- End fitting of a 5 tonne cargo strap: joins the sewn webbing tail to a lashing ring on the vehicle.
- Webbing: 50 mm wide and 2 mm thick, sewn in a loop round the hook. It needs a smooth, straight bar to lie on, and the pull must stay central.
- Ring: up to 18 mm thick; it must seat fully and go in by hand.
- Straight pull: 25 kN in use, 50 kN without letting go.
- Seat no more than 90 mm from the webbing's bar, to keep the tail short.
- Rain, road salt, and being dropped on concrete.
- 100,000 a year, at a low price.

Bending one rod from tip to tip gives both the eye and the hook, with no forging dies. I make a triangular eye for the webbing and bring the two ends together as a pair of J hooks, so each takes half the pull.

The J's 18 mm seat just takes the thickest ring, and it turns through 150°, so its mouth widens toward the tip. At 50 kN each J carries 25 kN at 15.25 mm from the rod's centreline. A 12.5 mm rod then needs about 1,170 MPa when fully plastic in bending; an 11 mm rod would need over 1,600. I choose boron steel 23MnB4, bent soft, then hardened to about 44 HRC, plated and baked. The margin is thin and must be pull-tested.

The eye's bar is straight for 44 mm, so the outer 3 mm of each webbing edge rides into the bends. The legs lie 0.3 mm apart, close enough to weld before hardening.

The part in FreeCAD (millimetres):

```python
"""Hook."""

import FreeCAD as App
import Part
from FreeCAD import Vector
from math import cos, radians, sin

ROD_D, BAR_L, EYE_R, SPLAY, NECK_R = 12.5, 44, 11.5, 40, 20
SEAT_D = 18  # the J seats on the thickest lashing ring of EN 12640
SHANK_L, J_R, J_BEND, TIP_L, TIP_GAP = 10, (SEAT_D + ROD_D) / 2, 150, 24, 0.3
NECK_X = (ROD_D + TIP_GAP) / 2
SIDE_L = (BAR_L / 2 + EYE_R * cos(radians(SPLAY)) - NECK_X - NECK_R * (1 - cos(radians(SPLAY)))) / sin(radians(SPLAY))
J_Y = EYE_R + (EYE_R + NECK_R) * sin(radians(SPLAY)) + SIDE_L * cos(radians(SPLAY)) + SHANK_L

# Eye, necks and shanks, in the XY plane
neck_y = SHANK_L - J_Y
side_x0 = NECK_X + NECK_R * (1 - cos(radians(SPLAY)))
side_y0 = neck_y + NECK_R * sin(radians(SPLAY))
side_x1 = BAR_L / 2 + EYE_R * cos(radians(SPLAY))
side_y1 = -EYE_R * (1 + sin(radians(SPLAY)))
neck_mid_x = NECK_X + NECK_R * (1 - cos(radians(SPLAY / 2)))
neck_mid_y = neck_y + NECK_R * sin(radians(SPLAY / 2))
eye_mid_x = BAR_L / 2 + EYE_R * cos(radians((90 - SPLAY) / 2))
eye_mid_y = -EYE_R * (1 - sin(radians((90 - SPLAY) / 2)))
eye_path = Part.Wire([
    Part.makeLine(Vector(NECK_X, -J_Y, 0), Vector(NECK_X, neck_y, 0)),
    Part.Arc(Vector(NECK_X, neck_y, 0), Vector(neck_mid_x, neck_mid_y, 0), Vector(side_x0, side_y0, 0)).toShape(),
    Part.makeLine(Vector(side_x0, side_y0, 0), Vector(side_x1, side_y1, 0)),
    Part.Arc(Vector(side_x1, side_y1, 0), Vector(eye_mid_x, eye_mid_y, 0), Vector(BAR_L / 2, 0, 0)).toShape(),
    Part.makeLine(Vector(BAR_L / 2, 0, 0), Vector(-BAR_L / 2, 0, 0)),
    Part.Arc(Vector(-BAR_L / 2, 0, 0), Vector(-eye_mid_x, eye_mid_y, 0), Vector(-side_x1, side_y1, 0)).toShape(),
    Part.makeLine(Vector(-side_x1, side_y1, 0), Vector(-side_x0, side_y0, 0)),
    Part.Arc(Vector(-side_x0, side_y0, 0), Vector(-neck_mid_x, neck_mid_y, 0), Vector(-NECK_X, neck_y, 0)).toShape(),
    Part.makeLine(Vector(-NECK_X, neck_y, 0), Vector(-NECK_X, -J_Y, 0)),
])
j_start = Vector(NECK_X, -J_Y, 0)
rod = Part.Wire(Part.makeCircle(ROD_D / 2, j_start, Vector(0, 1, 0)))
eye = eye_path.makePipeShell([rod], True, False)

# J and its straight tip, upright at the end of the shank
half, full = radians(J_BEND / 2), radians(J_BEND)
j_mid = j_start + Vector(0, -J_R * sin(half), J_R * (1 - cos(half)))
j_end = j_start + Vector(0, -J_R * sin(full), J_R * (1 - cos(full)))
tip_end = j_end + Vector(0, -TIP_L * cos(full), TIP_L * sin(full))
j_path = Part.Wire([
    Part.Arc(j_start, j_mid, j_end).toShape(),
    Part.makeLine(j_end, tip_end),
])
j = j_path.makePipeShell([rod], True, False)

result = eye.fuse(j).fuse(j.mirror(Vector(0, 0, 0), Vector(1, 0, 0)))
Part.show(result)
```
